Four of these hold the head of a small pneumatic gripper at a fixed distance above its body. Measure from the foot, z = 0. The body's seat is 8 mm in diameter and 3 deep, from z 0 to 3. The head's seat is the same size, from z 20 to 23. An M5 screw passes through the middle and is tightened to 4 N m, about 4 kN.

Between the seats an aluminium plate with 8.2 mm holes slides along the posts by hand adjustment, and they must keep it from turning against about 1 N m. Air pressure tries to lift the head with 2,170 N, shared by the four. The place is greased and indoors. We need 1,200 a year.

A plain tube does all three jobs: spacer, dowel and slide. It is turned complete from stainless 303, which cuts freely and needs no coating that the plate could rub off.

The outside is 7.98 mm, which slips into the 8 mm seats and leaves the plate about 0.2 mm. The length of 23 mm alone sets the gap between the two seats, so all four must be cut to the same length.

The 5.3 mm bore clears the screw and leaves a 1.3 mm wall. Screw tension presses the tube to 4,000 / 28 = 143 MPa. The 0.3 mm chamfers and the body's 5.5 mm screw hole leave 19 mm² of contact at the foot, which sees 210 MPa, below the roughly 240 MPa yield of 303 bar. The screws' 16 kN together is well above the air's 2,170 N, so the posts stay clamped.

The part in build123d (millimetres):

```python
"""Post."""

from build123d import *

STOP_TRAVEL = 7  # takes the jaws' stroke down to 4
EDGE = 0.3
BODY_H = 70
LAND_H = 6
BODY_TOP = BODY_H + LAND_H
POST_D = 8
POST_BORE = 5.3
POST_SEAT = 3
POST_PLAY = 0.02
COLLAR_GAP = 16
STOP_T = 9
STOP_Z = BODY_TOP + STOP_TRAVEL
WASHER_Z = STOP_Z + STOP_T
WASHER_T = 1
HEAD_Z = BODY_H + COLLAR_GAP
HEAD_RECESS = WASHER_Z + WASHER_T - HEAD_Z
UP = (Align.CENTER, Align.CENTER, Align.MIN)
POST_L = HEAD_Z + HEAD_RECESS - BODY_TOP + 2 * POST_SEAT

with BuildPart() as post:
    Cylinder((POST_D - POST_PLAY) / 2, POST_L, align=UP)
    chamfer(post.edges().filter_by(GeomType.CIRCLE), EDGE)
    Hole(POST_BORE / 2)

result = post.part
```
